Drivers look straight at this cover, the long front side of a charging robot's housing, so no fixing may show. It stands outdoors.

Datum: floor z 0, housing's middle y 0. The frames and hood edge behind it lie on a 518 mm radius about y 390, z 205. The hood's outline, which the cover must match, has its flat top at z 283 from x −378 to 469. Downward on the left: R55 through 69°, 4 straight, R850 through 12°, 25.5 straight. On the right: R62 through 73°, 4 straight, R600 through 17°, 13 straight. The lower corners are R8, at z 47.

Three aluminium brackets hold it from inside, at x −379, −140 and 344. Foam seals press outward on its edges. A stick-on light strip, 5 mm high, runs along z 83; its 2.5 mm lead comes through at x 91. We build 120 a year.

The cover must look clean, stay tight on its seals and follow a given curve. That curve bends one way only, so flat sheet can be laser-cut to its outline and then rolled. At 120 a year this needs no press tool.

I use 2 mm 5052-H32, which rolls without cracking, welds to aluminium brackets and stands weather under paint. Its inside takes the frames' 518 mm radius, so the outside is 520 mm. The crown stiffens the sheet against the foam between brackets.

The edge follows the hood's outline exactly, including the R8 lower corners, so that the two read as one body. The sheet is about 1,035 mm long and covers z 47 to 283.

There are no screw holes, because the brackets hold from inside. The only opening is a 3.2 mm hole for the light's lead, drilled square to the sheet at x 91, z 83. The strip covers it.

The part in build123d (millimetres):

```python
"""Front panel."""

import functools
import math
from build123d import *

SHEET_T = 2
HOOD_W, HOOD_LOW, HOOD_TOP, HOOD_FLAT = 260, 47, 283, (-378, 469)
HOOD_COURSES = ([(55, 69, 4), (850, 12, 25.5)], [(62, 73, 4), (600, 17, 13)])
SIDE_R, SIDE_Z = 520, 205  # the side panels' crown, and the height at which they are widest
HOOD_CORNER_R = 8
LINE_Z = 83
LINE_LEAD = (91, 3.2)
HIGH = (Align.CENTER, Align.CENTER, Align.MAX)
X = Vector(1, 0, 0)
Y = Vector(0, 1, 0)
SIDES, FAR = (-1, 1), 700


def sin(degrees):
    return math.sin(math.radians(degrees))


def cos(degrees):
    return math.cos(math.radians(degrees))


def across(outline, half, mode=Mode.ADD):
    """A sketch in (y, z), extruded to both sides along x."""
    extrude(Plane.YZ * outline, half, dir=(1, 0, 0), both=True, mode=mode)


def facing(point, way):
    """The frame at a point whose z looks that way."""
    return Plane(point, x_dir=Y if abs(way.X) > 0.5 else X, z_dir=way).location


def drill(d, depth, points, way):
    """Holes from points on a face that looks that way."""
    with Locations(*[facing(point, way) for point in points]):
        Cylinder(d / 2, depth, align=HIGH, mode=Mode.SUBTRACT)


def slab(outline, plane, thickness, mode=Mode.ADD):
    """A sketch laid on a plane and extruded along its normal."""
    extrude(plane * outline, abs(thickness), dir=plane.z_dir * math.copysign(1, thickness), mode=mode)


def side_y(z, under=0):
    """Half the width of the housing at a height, on the side panel's outside or so far under it."""
    return HOOD_W / 2 - SIDE_R + math.sqrt((SIDE_R - under) ** 2 - (z - SIDE_Z) ** 2)


def course_points(x, top, side, course, under=0):
    """Along a course, so far under the sheet's outside: the middle and the end of each arc, and the end of its straight."""
    z, turned, points = top - under, 0, []
    for radius, angle, straight in course:
        r = radius - under
        arc = [(x + side * r * (sin(turned + a) - sin(turned)), z + r * (cos(turned + a) - cos(turned))) for a in (angle / 2, angle)]
        turned += angle
        x, z = arc[1][0] + side * straight * cos(turned), arc[1][1] - straight * sin(turned)
        points.append((*arc, (x, z)))
    return points


def draw_courses(flat, top, courses, under=0):
    """Draws the flat top and both courses into the open line, and gives the two free ends."""
    Line((flat[0], top - under), (flat[1], top - under))
    ends = []
    for x, side, course in zip(flat, SIDES, courses):
        last = (x, top - under)
        for middle, end, further in course_points(x, top, side, course, under):
            ThreePointArc(last, middle, end)
            Line(end, further)
            last = further
        ends.append(last)
    return ends


def panel_normal(z):
    return Vector(0, side_y(z) - HOOD_W / 2 + SIDE_R, z - SIDE_Z) / SIDE_R


def panel_point(x, z, under=0):
    return Vector(x, side_y(z), z) - panel_normal(z) * under


def panel_outline():
    """A side panel seen from the side, as (x, z)."""
    run_on = [[*course[:-1], (*course[-1][:2], course[-1][2] + HOOD_CORNER_R)] for course in HOOD_COURSES]
    with BuildSketch() as outline:
        with BuildLine():
            Line(*draw_courses(HOOD_FLAT, HOOD_TOP, run_on))
        make_face()
        split(bisect_by=Plane.ZX.offset(HOOD_LOW))
        fillet(outline.vertices().group_by(Axis.Y)[0], HOOD_CORNER_R)
    return outline.sketch


def panel_strip(low, high, under=(0, SHEET_T)):
    """A piece of the panel's section between two heights, cut square to the sheet, as (y, z). It is drawn at +y, and mirrored to the front at the end."""
    with BuildSketch() as strip:
        with BuildLine():
            arcs = [[tuple(panel_point(0, z, u))[1:] for z in (low, (low + high) / 2, high)] for u in under]
            for arc in arcs:
                ThreePointArc(*arc)
            Line(arcs[0][0], arcs[1][0])
            Line(arcs[0][2], arcs[1][2])
        make_face()
    return strip.sketch


@functools.cache
def side_panel():
    with BuildPart() as part:
        across(panel_strip(HOOD_LOW, HOOD_TOP), FAR)
        slab(panel_outline(), Plane.XZ, -HOOD_W, Mode.INTERSECT)
        drill(LINE_LEAD[1], 2 * SHEET_T, [panel_point(LINE_LEAD[0], LINE_Z, -1)], panel_normal(LINE_Z))
    return part.part


with BuildPart() as part:
    add(mirror(side_panel(), Plane.XZ, mode=Mode.PRIVATE))

result = part.part
```
